Joins a robot's tubular mast to the reducer that turns it. Datum: mast axis, at the reducer's output face; angles from the right, mm.

- Output: 70 across, sixteen M3 threads on a 62 circle.
- Mast tube: 100 outside; begins 4 up; bored 96.5 for its first 20. Five M4 screws enter it radially 15 up, at 9° and every 72°. At −90° it has an open slot 8 wide, round end centred 13.5 up, to take torque.
- A cable sleeve, 19.9 across with a 34 flange, drops in from above; two M3 screws on a 27 circle.
- A hardened stop pin, 8 across, hangs at 90° on radius 42.5, down to 14 below the datum. Fixed parts lie from 5 below.
- Loads: 3.3 kN sideways on the pin; 87 N m into the tube.
- 300 a year.

The stop pin decides the shape. It needs deep metal at radius 42.5, so the foot is a cup with a thick wall, from 36 to 48.2 mm radius. The pin is pressed 15 mm into it from below. Its load acts 14 mm from the middle of that seat: 3,300 / (8 x 15) x (1 + 6 x 14 / 15) = 182 MPa on the hole, which 6061-T6 bears.

The wall's outside is also the spigot for the tube, 96.45 mm across in the 96.5 mm bore. A dowel of 8 mm stands in the tube's slot and takes the 87 N m, about 1.8 kN at the wall, so the five M4 screws only hold the tube down.

Below, a recess 3 mm deep centres the foot on the output. The floor is 8 mm thick, with sixteen clearance holes and a 20 mm bore for the sleeve. Nearly every face is round, so it is turned from bar in two settings and then drilled.

CAD program (CadQuery, mm):

```python
"""Mast foot."""

import cadquery as cq

DECK_Z = 88
DECK_SEAT = 12
THETA_OUT_D = 70
THETA_H = 46
THETA_OUT_PCD = 62
THETA_BORE = 21
THETA_Z = DECK_Z + DECK_SEAT
STOP_PIN_R = 42.5
STOP_PIN_D = 8
STOP_PIN_DEPTH = 15
MAST_D = 100
MAST_Z = 150
MAST_SCREW_Z = 161
MAST_SCREWS = 5
MAST_SCREW_START = 9  # degrees
MAST_DOWEL = (8, 14)  # in the foot; a slot in the tube takes the torque from it: diameter, length
MAST_DOWEL_Z = 159
MAST_SEAT_D = 96.5
FOOT_Z = THETA_Z + THETA_H
FOOT_RECESS = 3
FOOT_FLOOR = 8
FOOT_H = 24
FOOT_POCKET_D = 72
SLEEVE_D = THETA_BORE - 1
SLEEVE_PCD = 27
CLEARANCE = {2: 2.4, 2.5: 2.9, 3: 3.4, 4: 4.5, 5: 5.5, 6: 6.6}
LEAD_IN = 0.5
SLIP = 0.05  # off the diameter of a pilot
PRESS = 0.02  # off a hole that grips a pin


def disc(d, z0, z1):
    return cq.Workplane("XY", origin=(0, 0, z0)).circle(d / 2).extrude(z1 - z0)


MAST_ANGLES = [MAST_SCREW_START + 360 * k / MAST_SCREWS for k in range(MAST_SCREWS)]

spigot, wall = MAST_SEAT_D - SLIP, (MAST_D - FOOT_POCKET_D) / 2
foot = (
    disc(MAST_D, -FOOT_RECESS, MAST_Z - FOOT_Z)
    .union(disc(spigot, 0, FOOT_H))
    .edges(">Z")
    .chamfer(1)
    .cut(disc(THETA_OUT_D, -FOOT_RECESS, 0))
    .cut(disc(FOOT_POCKET_D, FOOT_FLOOR, FOOT_H))
    .cut(disc(SLEEVE_D, 0, FOOT_FLOOR))
)
foot = (
    foot.edges("%CIRCLE")
    .edges(cq.selectors.RadiusNthSelector(0))
    .edges(">Z")
    .chamfer(LEAD_IN)
)

sleeve_holes = cq.Workplane("XY").polarArray(SLEEVE_PCD / 2, 0, 360, 2).circle(3 / 2).extrude(FOOT_FLOOR)
theta_holes = (
    cq.Workplane("XY")
    .polarArray(THETA_OUT_PCD / 2, 0, 360, 16)
    .circle(CLEARANCE[3] / 2)
    .extrude(FOOT_FLOOR)
)
foot = foot.cut(sleeve_holes).cut(theta_holes)

depth = wall + 1
mast_screw = (
    cq.Workplane("YZ", origin=(MAST_D / 2 - depth, 0, MAST_SCREW_Z - FOOT_Z))
    .circle(4 / 2)
    .extrude(depth)
)
for angle in MAST_ANGLES:
    foot = foot.cut(mast_screw.rotate((0, 0, 0), (0, 0, 1), angle))

mast_dowel = (
    cq.Workplane("XZ", origin=(0, depth - MAST_D / 2, MAST_DOWEL_Z - FOOT_Z))
    .circle((MAST_DOWEL[0] - PRESS) / 2)
    .extrude(depth)
)
stop_pin = (
    cq.Workplane("XY", origin=(0, STOP_PIN_R, -FOOT_RECESS))
    .circle((STOP_PIN_D - PRESS) / 2)
    .extrude(STOP_PIN_DEPTH + 1)
)
foot = foot.cut(mast_dowel).cut(stop_pin)

result = foot
```
